Design the earthed rear wall of a bench power supply, 2,000 a year, which drops into case grooves with floors 130 mm apart and sides 293.5 mm apart, where ribs 1.81 mm apart grip it. Seen from behind, from its middle, it carries a C14 inlet at (-99.5, 22) with a 27.1 × 31.6 mm body, 3 mm flange and 3.2 mm rivets 40 mm apart (grip 3.5 to 5 mm); an M5 earth screw at (-64.5, 22); a 60 mm fan at (91, 22) with a 57 mm bore and M4 screws 50 mm apart, which also hold a wire finger guard over the opening from outside; and a nine-pin port at (-101, -36.5) with a 19.3 × 10.7 mm shell and 2.85 mm posts 25 mm apart. The chassis lip behind it has M3 threads at x = ±29 and ±87, y = -56.5; plugging in the cord pushes the inlet with an estimated 40 N, and the wall is wiped with 70% ethanol.

Every feature here is an opening in a flat wall that must be earthed, so I cut it by laser from aluminium 5052-H32. It is left bare, because anodising would insulate the earth, port and chassis contacts.

At 1.9 mm thick, the plate bites 0.045 mm into each rib. With the inlet's flange it makes 4.9 mm, just inside the rivets' grip. The 293 × 129.6 mm outline leaves 0.2 mm at each groove floor.

The fan's opening matches its 57 mm bore, so the plate does not throttle it. Separate holes for the port's posts would leave webs of about 1 mm beside the D-shaped opening, so a 3.1 mm slot joins all three.

For the cord's push I count only a 60 mm wide strip between the grooves: 40 × 43 × 87 / 130 = 1,150 N mm. The inlet's opening and rivet holes leave 25.9 mm of it, so the stress is 1,150 / (25.9 × 1.9² / 6) = 74 MPa, under half the alloy's yield.

The part in FreeCAD (millimetres):

```python
"""Rear plate."""

import math
import FreeCAD as App
import Part
from FreeCAD import Vector

PLATE, PLATE_R, PLATE_T = (293, 129.6), 2, 1.9  # edges in the grooves
INLET_AT = (-99.5, 22)
INLET_CUT = (27.5, 32)
INLET_RIVETS = 40
EARTH_AT = (-64.5, 22)
FAN_AT, FAN_BORE, FAN_PITCH = (91, 22), 57, 50
SERIAL_AT = (-101, -36.5)
SERIAL_CUT = (20.5, 11.4, 3.3)
SERIAL_POSTS = 25
POST_HOLE = 3.1
TIE_PITCH, TIE_Z = 58, -56.5  # screws into the chassis


def grid(at, dx, dy, nx, ny):
    return [(at[0] + (i - (nx - 1) / 2) * dx, at[1] + (j - (ny - 1) / 2) * dy)
            for i in range(nx) for j in range(ny)]


RIVETS = grid(INLET_AT, INLET_RIVETS, 0, 2, 1)
FAN_HOLES, TIES = grid(FAN_AT, FAN_PITCH, FAN_PITCH, 2, 2), grid((0, TIE_Z), TIE_PITCH, 0, 4, 1)


def rounded(bottom, top, high, r):
    """A prism as thick as the plate, with its upright edges rounded."""
    corners = [
        Vector(-bottom / 2, -high / 2, 0),
        Vector(bottom / 2, -high / 2, 0),
        Vector(top / 2, high / 2, 0),
        Vector(-top / 2, high / 2, 0),
    ]
    prism = Part.Face(Part.makePolygon(corners + corners[:1])).extrude(Vector(0, 0, PLATE_T))
    return prism.makeFillet(r, [e for e in prism.Edges if e.BoundBox.ZLength > PLATE_T / 2])


def dee(wide, high, r):
    """The outline of a D-sub shell."""
    top = wide + 2 * r * (1 / math.tan(math.radians(40)) - 1)
    bottom = top - 2 * high / math.tan(math.radians(80))
    return rounded(bottom, top, high, r)


def slot(pitch, d):
    """A slot with round ends, pitch between their centres."""
    x, r = pitch / 2, d / 2
    outline = Part.Wire([
        Part.LineSegment(Vector(-x, -r, 0), Vector(x, -r, 0)).toShape(),
        Part.Arc(Vector(x, -r, 0), Vector(x + r, 0, 0), Vector(x, r, 0)).toShape(),
        Part.LineSegment(Vector(x, r, 0), Vector(-x, r, 0)).toShape(),
        Part.Arc(Vector(-x, r, 0), Vector(-x - r, 0, 0), Vector(-x, -r, 0)).toShape(),
    ])
    return Part.Face(outline).extrude(Vector(0, 0, PLATE_T))


plate = rounded(PLATE[0], PLATE[0], PLATE[1], PLATE_R)
plate = plate.cut(rounded(INLET_CUT[0], INLET_CUT[0], INLET_CUT[1], 2).translated(Vector(*INLET_AT, 0)))
plate = plate.cut(dee(*SERIAL_CUT).translated(Vector(*SERIAL_AT, 0)))
plate = plate.cut(slot(SERIAL_POSTS, POST_HOLE).translated(Vector(*SERIAL_AT, 0)))

holes = []
for places, d in (([FAN_AT], FAN_BORE), (FAN_HOLES, 4.5), (RIVETS, 3.3), (TIES, 3.6), ([EARTH_AT], 5.5)):
    holes += [Part.makeCylinder(d / 2, PLATE_T, Vector(x, y, 0)) for x, y in places]

result = plate.cut(holes)
Part.show(result)
```
